Two suspension arms of a small guided cart are tied by a plastic link, and one of these pins joins the link to each arm. The arm is 5 mm steel plate with a 10 mm bore. The link lies beside it, 10 mm thick with a 10.2 mm hole, turns on its pins by up to 22° one way and 10° the other, and wants 0.5 mm of play on each face. It pulls across the pin with up to 250 N. On the arm's other side a wheel turns 5 mm from the plate. The link is hung last, from its own side, and must come off again for service. The carts run on dry indoor floors and take 1,200 pins a year.

The pin must stay in the arm and let the link turn and come off. It is turned from C45 with a head, a press seat, a running length and a circlip groove.

The seat is 10.04 mm over the arm's 5 mm, pressed into the 10 mm bore, so the pin doesn't turn there and wear the plate. The rest is 9.96 mm and passes through the bore freely before the seat bites. The head is 16 mm across and only 2 mm thick, which leaves 3 mm to the wheel.

The groove starts 16 mm from the head: 5 mm of arm, 10 mm of link and two gaps of 0.5 mm. A standard 10 mm circlip there frees the link.

The pull acts 5.5 mm from the arm: 250 × 5.5 / 97 mm³ = 14 MPa in bending. On the link it makes 250 / (10 × 10) = 2.5 MPa, low enough for plastic.

CAD program (build123d, mm):

```python
"""Link pin."""

from build123d import *

CHAMFER = 0.5
ARM_T = 5
LINK_T = 10
CLEVIS_PLAY = 0.5
PIN_D = 10
PIN_TIGHT = 0.04  # the seat under the head is pressed into the arm
PIN_PLAY, PIN_HEAD, PIN_HEAD_H, PIN_GROOVE, PIN_SLOT, PIN_END = 0.04, 16, 2, 9.6, 1.1, 3  # groove for DIN 471 10 x 1
LINK_GRIP = ARM_T + LINK_T + 2 * CLEVIS_PLAY


def half_section(*points):
    """Half section of a round piece through (diameter, z) or (diameter, z, chamfer)."""
    with BuildSketch(Plane.XZ) as section:
        Polygon(*[(p[0] / 2, p[1]) for p in points], align=None)
        for d, z, size in (p for p in points if len(p) == 3):
            chamfer(section.vertices().sort_by_distance((d / 2, z))[0], size)
    return section.sketch


seat_l = ARM_T
grip = LINK_GRIP

d, seat, groove_end = PIN_D - PIN_PLAY, PIN_D + PIN_TIGHT, grip + PIN_SLOT
with BuildPart() as pin:
    revolve(half_section((0, -PIN_HEAD_H), (PIN_HEAD, -PIN_HEAD_H, CHAMFER), (PIN_HEAD, 0), (seat, 0), (seat, seat_l), (d, seat_l + CLEVIS_PLAY), (d, grip),
                         (PIN_GROOVE, grip), (PIN_GROOVE, groove_end), (d, groove_end), (d, groove_end + PIN_END, 1), (0, groove_end + PIN_END)), Axis.Z)

result = pin.part
```
